Two robot arms hang side by side on a frame of two leaning legs. This part joins the legs and carries both shoulders.

- Datum: midway between the shoulder axes, on the front face.
- Shoulders: at 115 mm to either side. Each has an 82 mm pilot and eight M6 screws on a 96 mm circle, put in from behind. A harness passes through each pilot.
- Legs: their inner faces lean 17° and pass 188 mm from the middle at 80 mm up, spreading downward. Four M6 screws come through each, 24, 96, 168 and 240 mm down from that point, 9 mm behind the front face.
- A cable housing closes on the back: 326 by 202 mm, centred 26 mm up, with M4 screws on 312 by 188 mm. Two cable couplings, 36 by 20 by 12 mm, need room inside it, 97 mm up.
- Load: up to 400 N m at each shoulder, in any direction.
- Two a year.

The legs' screws enter the edge, so the edge sets the thickness: 18 mm of 6061 leaves 6 mm on each side of an M6 thread. Solid plate of that thickness would be heavy, so I rout it from both sides and keep metal where the load runs.

Round the shoulders the back is hollowed to leave 8 mm. A tilting moment of 400 N m pulls the worst screw with 4 x 400 / (8 x 0.096) = 2.1 kN, which an M6 carries easily. Between the shoulders only a 4 mm web remains. A second hollow above, 44 mm high, takes the couplings inside the housing.

The housing's walls set the width of the hollow round the shoulders. At 356 mm, with room round every screw head, it would run 15 mm past the housing on each side and leave an opening 10 mm deep and about 112 mm high under each side wall. So it is 316 mm wide, with an 11 mm counterbore down to the same 8 mm for each shoulder's two outermost screw heads. These reach 2 mm past the walls, and the slits that they leave let the air out at launch.

Below the shoulders, pockets in the front leave ribs and a 4 mm web, and the lower edge arches up between the legs. The plate runs 190 mm below the shoulders at the legs, so all four screws on each side are spread over 216 mm and hold the corner stiff.

The part in CadQuery (millimetres):

```python
"""Bridge. x runs across, y up and z to the front; the origin is on the front face, 690 mm below the middle between the shoulder axes."""

from math import cos, radians, sin, tan
import cadquery as cq

PITCH = {3: 0.5, 4: 0.7, 5: 0.8, 6: 1.0, 12: 1.5}
CLEARANCE = {3: 3.4, 4: 4.5, 5: 5.5, 6: 6.6}
TAP_DEPTH = {3: 6, 4: 10, 5: 10, 6: 14}  # of blind threads
LEAD = 0.5
SHOULDER_X, SHOULDER_Z = 115, 690
MOUNT_PILOT = 82
MOUNT_CIRCLE = 96
MOUNT_SCREWS = 8
MOUNT_COUNTERBORE = 11  # for the head of an M6 cap screw
BRIDGE, BRIDGE_TOP, BRIDGE_HALF, BRIDGE_WEB = 18, 818, 164, 4
BRIDGE_ARCH = [(55, 502), (200, 459)]
BRIDGE_KNEE, BRIDGE_SEAT = 500, 8
BRIDGE_POCKETS = [[(-44, 509), (-44, 527), (44, 527), (44, 509)], [(-44, 533), (-44, 604), (44, 604), (44, 533)]]
BRIDGE_SIDE_POCKETS = [[(50, 510), (50, 527), (120, 527), (120, 490)], [(50, 533), (50, 604), (120, 604), (120, 533)],
                       [(126, 488), (126, 527), (243, 527), (251, 502), (199, 467)], [(126, 533), (126, 604), (219, 604), (241, 533)]]
BRIDGE_HOLLOWS = [((316, 120, 30, 0, SHOULDER_Z), BRIDGE_SEAT), ((280, 44, 12, 0, 787), BRIDGE_WEB)]  # in its back, and what they leave
BRIDGE_WINDOW = (80, 110, 20, 0, SHOULDER_Z)
BRIDGE_HOLE, BRIDGE_HOLES = 7, [(x, 546) for x in (-14, 14)]
LEG_LEAN, LEG_TOP_X, LEG_TOP_Z = 17, 188, 770
LEG_SCREWS = (24, 96, 168, 240)
HEAD_BOX = (326, 202)
HEAD_BOX_Z = 716
HEAD_BOX_INSET = 7


def rectangle(width, height):
    return [(a * width / 2, b * height / 2) for a, b in ((-1, -1), (1, -1), (1, 1), (-1, 1))]


def holes(body, plane, places, diameter, depth=None):
    """Holes into the work, against the normal of the plane."""
    return body.copyWorkplane(cq.Workplane(plane)).pushPoints(places).hole(diameter, depth)


def drill_depth(size):
    return TAP_DEPTH[size] + 3 * PITCH[size]


def tapped(body, plane, places, size):
    """Blind threads with the run-out of their core holes."""
    body = holes(body, plane, places, size, TAP_DEPTH[size])
    return holes(body, plane, places, size - PITCH[size], drill_depth(size))


def front(x=0, y=0):
    return cq.Plane(origin=(x, y, 0), xDir=(1, 0, 0), normal=(0, 0, 1))


def back(y):
    return cq.Plane(origin=(0, y, -BRIDGE), xDir=(1, 0, 0), normal=(0, 0, -1))


def leg_face(side):
    """x runs down the leg, z outward from its inner face."""
    lean = radians(LEG_LEAN)
    return cq.Plane(origin=(side * LEG_TOP_X, LEG_TOP_Z, -BRIDGE / 2),
                    xDir=(side * sin(lean), -cos(lean), 0), normal=(side * cos(lean), sin(lean), 0))


def leg_x(z):
    return LEG_TOP_X + (LEG_TOP_Z - z) * tan(radians(LEG_LEAN))


def bridge_outline():
    half = [*BRIDGE_ARCH, (leg_x(BRIDGE_KNEE), BRIDGE_KNEE), (LEG_TOP_X, LEG_TOP_Z), (BRIDGE_HALF, BRIDGE_TOP)]
    return half + [(-x, y) for x, y in reversed(half)]


def bridge_pockets():
    return BRIDGE_POCKETS + BRIDGE_SIDE_POCKETS + [[(-x, z) for x, z in p] for p in BRIDGE_SIDE_POCKETS]


def hollow(width, height, radius, x, y, depth):
    """A rounded pocket in the back."""
    return cq.Workplane("XY", origin=(x, y, -BRIDGE)).rect(width, height).extrude(depth).edges("|Z").fillet(radius)


bridge = cq.Workplane("XY").polyline(bridge_outline()).close().extrude(-BRIDGE)
bridge = bridge.edges("|Z").filter(lambda e: abs(e.Center().x) < 60).fillet(40)
bridge = bridge.edges("|Z").edges(">Y").fillet(8)

for pocket in bridge_pockets():
    bridge = bridge.cut(cq.Workplane("XY").polyline(pocket).close().extrude(BRIDGE_WEB - BRIDGE).edges("|Z").fillet(5))
for size, left in BRIDGE_HOLLOWS:
    bridge = bridge.cut(hollow(*size, BRIDGE - left))
bridge = bridge.cut(hollow(*BRIDGE_WINDOW, BRIDGE - BRIDGE_WEB))

mount_x = MOUNT_CIRCLE / 2 * cos(radians(22.5))
mount_y = MOUNT_CIRCLE / 2 * sin(radians(22.5))
for side in (-1, 1):
    shoulder = cq.Workplane(front(side * SHOULDER_X, SHOULDER_Z))
    bridge = bridge.copyWorkplane(shoulder).pushPoints([(0, 0)]).cskHole(MOUNT_PILOT, MOUNT_PILOT + 2 * LEAD, 90)
    bridge = bridge.copyWorkplane(shoulder).polarArray(MOUNT_CIRCLE / 2, 22.5, 360, MOUNT_SCREWS).hole(CLEARANCE[6])
    bridge = tapped(bridge, leg_face(side), [(along, 0) for along in LEG_SCREWS], 6)

outermost = rectangle(2 * (SHOULDER_X + mount_x), 2 * mount_y)  # their heads lie under the housing's side walls
bridge = holes(bridge, back(SHOULDER_Z), outermost, MOUNT_COUNTERBORE, BRIDGE - BRIDGE_SEAT)

head_box_screws = rectangle(HEAD_BOX[0] - 2 * HEAD_BOX_INSET, HEAD_BOX[1] - 2 * HEAD_BOX_INSET)
bridge = tapped(bridge, back(HEAD_BOX_Z), head_box_screws, 4)
bridge = holes(bridge, front(), BRIDGE_HOLES, BRIDGE_HOLE)

result = bridge
```
